- Holds the staple strip in a staple gun, and forms the rear wall of the blade's track above the strip.
- Datum: x from the nose front, z above the sole.
- Staples: 11.4 mm wide, 0.75 mm pitch, strip 94 mm long; they hang from z 11.0 down to z 3.0. A pusher 36 mm long follows them.
- Blade: 0.61 mm thick, 11.3 mm wide, sliding on a front guide whose rear face is x 7.61. Its tip rises to z 13.7 at most.
- Side plates: inner faces 13.52 mm apart, with 3.05 mm holes at x 24 and 3.15 mm holes at x 70 and 130, all at z 6.2. They have windows at x 11–18.5, z 5–10.5, where staples must be visible.
- The rail runs inside the channel, 9.7 mm wide, and carries the staples' crowns on its top at z 10.4. Its flanges slide below the channel, up to z 2.46.
- 100,000 a year; dry workshop dust.

The strip hangs by its crowns on the rail, and needs only two walls and a roof round it, so the channel is an inverted U. It is folded from 0.91 mm DC01 steel in a progressive die and zinc plated. Inside it is 11.7 mm wide, 0.3 mm more than a staple, and outside it fills the space between the plates. It runs back to x 140, behind the pusher.

At the front the roof turns up to z 19 as the track's rear wall. The track is 0.72 mm: the 0.61 mm blade slides freely, and a 0.75 mm staple can't climb into it. The wall ends well above the blade's highest tip position, z 13.7, so the tip stays in the track.

Three half-sheared pegs on each side, 3 mm across and 0.5 mm high, locate the channel in the plates with no extra pieces. The front pair fits closely, because it sets the track. Slots of 7 by 3.2 mm show the staples.

CAD program (FreeCAD, mm):

```python
"""Magazine channel."""

import math

import FreeCAD as App
import Part
from FreeCAD import Vector

HALF = 11.5
FOOT_X = 6.4
GUIDE_T = 1.21
TRACK, EXIT_GAP = 0.72, 0.85  # behind the guide: the blade's track is narrower than one staple, the exit a little wider
GUIDE_BACK = FOOT_X + GUIDE_T
MAG_X = GUIDE_BACK + EXIT_GAP
TRACK_X = GUIDE_BACK + TRACK
CHANNEL_IN, CHANNEL_T, CHANNEL_R, CHANNEL_Z, CHANNEL_END = 11.7, 0.91, 0.5, (2.6, 11.35), 140
TRACK_TOP, FOLD_X, FOLD_GAP = 19, 10.3, 0.3  # the channel's roof turns up as the track's back wall
CHANNEL_PEEP = (14.5, 7.2, 7, 3.2)  # x, z, length, width
PEGS, PEG_D, PEG_H = [(x, 6.2) for x in (24, 70, 130)], 3, 0.5  # half-shears that hold the channel in the chassis
PLATE_IN = CHANNEL_IN / 2 + CHANNEL_T


def bar(width, high, r):
    """A bar as long as the channel, standing on its lower edge, with its two top edges rounded."""
    box = Part.makeBox(CHANNEL_END - MAG_X, width, high, Vector(MAG_X, -width / 2, CHANNEL_Z[0]))
    top = CHANNEL_Z[0] + high
    edges = [e for e in box.Edges if e.BoundBox.XLength > 1 and e.BoundBox.ZMin > top - 0.01]
    return box.makeFillet(r, edges)


def pins(d, half):
    """Round pins across the channel at the pegs, reaching half to each side."""
    return [Part.makeCylinder(d / 2, 2 * half, Vector(x, -half, z), Vector(0, 1, 0)) for x, z in PEGS]


def across(edges, half):
    """A closed outline in the XZ plane, extruded half to each side."""
    face = Part.Face(Part.Wire([e.toShape() for e in edges]))
    face.translate(Vector(0, -half, 0))
    return face.extrude(Vector(0, 2 * half, 0))


t, (z0, z1) = CHANNEL_T, CHANNEL_Z

# the outside with its pegs, then the hollow
channel = (
    bar(2 * PLATE_IN, z1 + t - z0, CHANNEL_R + t)
    .multiFuse(pins(PEG_D, PLATE_IN + PEG_H))
    .cut(bar(CHANNEL_IN, z1 - z0, CHANNEL_R))
)

# room for the fold at the front
fold_z = z1 - CHANNEL_R - FOLD_GAP
channel = channel.cut(Part.makeBox(FOLD_X, 2 * HALF, TRACK_TOP - fold_z, Vector(0, -HALF, fold_z)))

# the back wall of the blade's track
bend_x, bend_z = TRACK_X + t + CHANNEL_R, z1 + t + CHANNEL_R
outer = (t + CHANNEL_R) * math.sqrt(0.5)
inner = CHANNEL_R * math.sqrt(0.5)
p1 = Vector(FOLD_X + 1, 0, z1)
p2 = Vector(bend_x, 0, z1)
p3 = Vector(TRACK_X, 0, bend_z)
p4 = Vector(TRACK_X, 0, TRACK_TOP)
p5 = Vector(TRACK_X + t, 0, TRACK_TOP)
p6 = Vector(TRACK_X + t, 0, bend_z)
p7 = Vector(bend_x, 0, z1 + t)
p8 = Vector(FOLD_X + 1, 0, z1 + t)
back_wall = across(
    [
        Part.LineSegment(p1, p2),
        Part.Arc(p2, Vector(bend_x - outer, 0, bend_z - outer), p3),
        Part.LineSegment(p3, p4),
        Part.LineSegment(p4, p5),
        Part.LineSegment(p5, p6),
        Part.Arc(p6, Vector(bend_x - inner, 0, bend_z - inner), p7),
        Part.LineSegment(p7, p8),
        Part.LineSegment(p8, p1),
    ],
    CHANNEL_IN / 2 - CHANNEL_R,
)
channel = channel.fuse(back_wall).removeSplitter()

# the pits behind the pegs
pits = pins(PEG_D - 0.1, PLATE_IN - t + PEG_H)

x, z, length, width = CHANNEL_PEEP
r = width / 2
s = length / 2 - r
a, b = Vector(x - s, 0, z - r), Vector(x + s, 0, z - r)
c, d = Vector(x + s, 0, z + r), Vector(x - s, 0, z + r)
peep = across(
    [
        Part.LineSegment(a, b),
        Part.Arc(b, Vector(x + length / 2, 0, z), c),
        Part.LineSegment(c, d),
        Part.Arc(d, Vector(x - length / 2, 0, z), a),
    ],
    HALF,
)

result = channel.cut(pits).cut(peep).removeSplitter()
Part.show(result)
```
